A drone lands on two of these horizontal runners, so 300 are needed a year. Taking the runner's middle as zero, a clamp fitting of 20 mm bore holds it from -36 to 36 mm, foam sleeves of 20 mm bore and 204 mm length cover it out to 282 mm at each end, and a soft rubber cap plugs 12 mm into each open end. The drone inspects areas where gas may explode, and its runners must earth it when it stands: fitting, foam and caps are carbon-filled grades that lead charge away. In a hard toe-first landing on wet concrete or gravel, one end takes 162 N upward at 282 mm.

The runner is a cantilever from the edge of its fitting: 162 N x 246 mm = 40 N m. In 20 x 1 mm tube, with a section modulus of 270 mm³, that makes 148 MPa. This is a little over half the yield of 6061-T6.

There are no holes. The fitting clamps, the sleeves are glued on and the caps press into the bore, so nothing weakens the tube at the edge of the clamp, where the moment peaks. It is therefore just drawn tube sawn square to 564 mm, flush with the outer ends of the foam, then deburred, masked and anodised.

The masking is there because a runner anodised all over fails to earth the drone: the oxide insulates it from fitting and foam, and the tube itself can hold a charge and spark. The outside is therefore left bare from -34 to 34 mm, under the fitting, and over the last 20 mm at each end, under the foam. The sleeves' glue is brushed on the tube only as far out as 255 mm. Pushed on from the ends, the sleeves wipe it inward, so the foam touches bare metal from 262 mm out, and the standing drone's weight presses the two together.

The model, in CadQuery:

```python
"""Skid tube. z runs along it from one end, so the middle, the brief's zero, lies at z = 282."""

import cadquery as cq

SKID_D = 20
SKID_L = 564
SKID_WALL = 1
# Anodised, but masked outside from z = 248 to 316 and over the last 20 mm at each end: bare metal there earths the drone

result = (
    cq.Workplane("XY")
    .circle(SKID_D / 2)
    .circle(SKID_D / 2 - SKID_WALL)
    .extrude(SKID_L)
)
```
